A wireman presses this piece with a 0.6 x 3.5 mm screwdriver to open a live spring clamp, so it must insulate, be V-0, be easy to spot and stay captive in its shaft. From the shaft's middle at the body's top face, the shaft is 4.0 x 3.9 mm down to a ledge at 4.7 mm, with a shallow rounded bulge on the side away from the wire; a 1.8 x 3.0 mm opening, centred 1.05 mm towards the wire, leads on through the ledge to a chamber roof at 6.5 mm. The spring's hollow bend waits 10.2 mm down and 1.6 mm towards the wire, must be pushed 2 mm, and lifts the piece again; a shove may reach 100 N, and 40.8 million are made a year.

Insulation, colour and a snap fit all point to one moulding, in orange V-0 PA6. The head is 3.7 x 3.6 mm, with 0.15 mm of play a side and a scallop that clears the shaft's bulge. It ends 2.7 mm down, so it lands on the ledge after exactly 2 mm. About 5 mm² bears there, or 20 MPa at 100 N.

A 1.5 mm thick stem runs along the wire side to a rounded nose that sits in the spring's bend. Its barbs are 3.6 mm wide and must pass a 3.0 mm opening, so a 1.3 mm fork lets the two prongs close by 0.3 mm each. Above the barbs the stem is waisted to 2.7 mm to slide freely. The barbs stop 0.25 mm below the roof, so they never hold the clamp open.

A 0.8 mm slot across the head, with a dimple in the middle, centres the blade.

The model, in CadQuery:

```python
"""Button. About the middle of its top; the nose stands in the kink of the clamp leg."""

import cadquery as cq
from math import cos, radians, sin, sqrt, tan

TOP = 36.8
DRAFT, PLAY = 0.5, 0.1
ROOF = 30.3
LEDGE = 32.1
POST_X = 12.4
SPRING_T = 0.28
LOOP_Z = 28.4
LOOP_R, KINK_R = 1.55, 1.3  # on the strip's middle
CROWN_L = 0.3  # the die forms the loop in two strokes, with this land between them
NECK_ANGLE = 40
STEEP_ANGLE = 65
STEEP_L = 2.5
HALF_LOOP = (90 + STEEP_ANGLE + NECK_ANGLE) / 2
CROWN, STEEP = map(radians, (HALF_LOOP - STEEP_ANGLE, STEEP_ANGLE))
KINK_X = CROWN_L / 2 * cos(CROWN) + (LOOP_R + KINK_R) * sin(STEEP) + STEEP_L * cos(STEEP)
KINK_Z = CROWN_L / 2 * sin(CROWN) + (LOOP_R + KINK_R) * cos(STEEP) - STEEP_L * sin(STEEP)
BUTTON_X = 13.85
HEAD_L = 3.7
HEAD_W = 3.6
STEM_L, STEM_W = 1.5, 2.7
STROKE, LIFT = 2, 0.25  # down to the ledge; free upward, so that it never holds the clamp ajar
NOSE_R, NOSE_ANGLE = 0.25, 20
BARB_LEAD = 0.8  # two barbs, as wide as the head, catch under the chamber's roof
FORK_W, FORK_Z = 1.3, -1.8  # the stem is forked, so that the barbs can spring in
BLADE_SLOT, DIMPLE_D, DIMPLE_H = 0.8, 2.8, 0.7  # for a 0.6 x 3.5 screwdriver
SCALLOP, SCALLOP_R = 0.3, 3

face, head, barb = HEAD_L / 2, LEDGE + STROKE - TOP, ROOF - LIFT - TOP
off = POST_X + KINK_X - (BUTTON_X + face - NOSE_R)
tip = LOOP_Z + KINK_Z - sqrt((KINK_R - SPRING_T / 2 - NOSE_R) ** 2 - off ** 2) - NOSE_R - TOP
nose = tip + NOSE_R - NOSE_R / tan(radians(NOSE_ANGLE / 2))
bend = nose + STEM_L / tan(radians(NOSE_ANGLE))

profile = (
    cq.Workplane("XZ")
    .polyline([(-face, 0), (-face, head), (face - STEM_L, head),
               (face - STEM_L, bend), (face, nose), (face, 0)])
    .close()
    .extrude(HEAD_W, both=True)
    .edges(cq.selectors.NearestToPointSelector((face - STEM_L, 0, bend)))
    .fillet(1)
    .edges(cq.selectors.NearestToPointSelector((face, 0, nose)))
    .fillet(NOSE_R)
)

# the sides are drafted from the nose's face
back_w = HEAD_W - 2 * HEAD_L * tan(radians(DRAFT))
button = (
    cq.Workplane("XY")
    .polyline([(face, -HEAD_W / 2), (face, HEAD_W / 2), (-face, back_w / 2), (-face, -back_w / 2)])
    .close()
    .extrude(nose)
    .intersect(profile)
)

# the stem is waisted above two barbs
waist = (
    cq.Workplane("YZ")
    .polyline([(STEM_W / 2, head), (STEM_W / 2, barb), (HEAD_W / 2 + PLAY, barb), (HEAD_W / 2 + PLAY, tip + BARB_LEAD),
               (STEM_W / 2, tip - PLAY), (HEAD_W, tip - PLAY), (HEAD_W, head)])
    .close()
    .extrude(HEAD_L, both=True)
)
fork = (
    cq.Workplane("YZ")
    .center(0, nose)
    .slot2D(2 * (FORK_Z - nose), FORK_W, 90)
    .extrude(HEAD_L, both=True)
)
button = button.cut(waist).cut(waist.mirror("XZ")).cut(fork)

scallop = cq.Workplane("XY").center(SCALLOP - face - SCALLOP_R, 0).circle(SCALLOP_R).extrude(-head, both=True)
dimple = cq.Workplane(obj=cq.Solid.makeCone(BLADE_SLOT / 4, DIMPLE_D / 2, DIMPLE_H, pnt=cq.Vector(0, 0, -DIMPLE_H)))
blade = cq.Workplane("XY").box(BLADE_SLOT, 2 * HEAD_W, 2 * DIMPLE_H)

result = button.cut(scallop).cut(dimple).cut(blade)
```
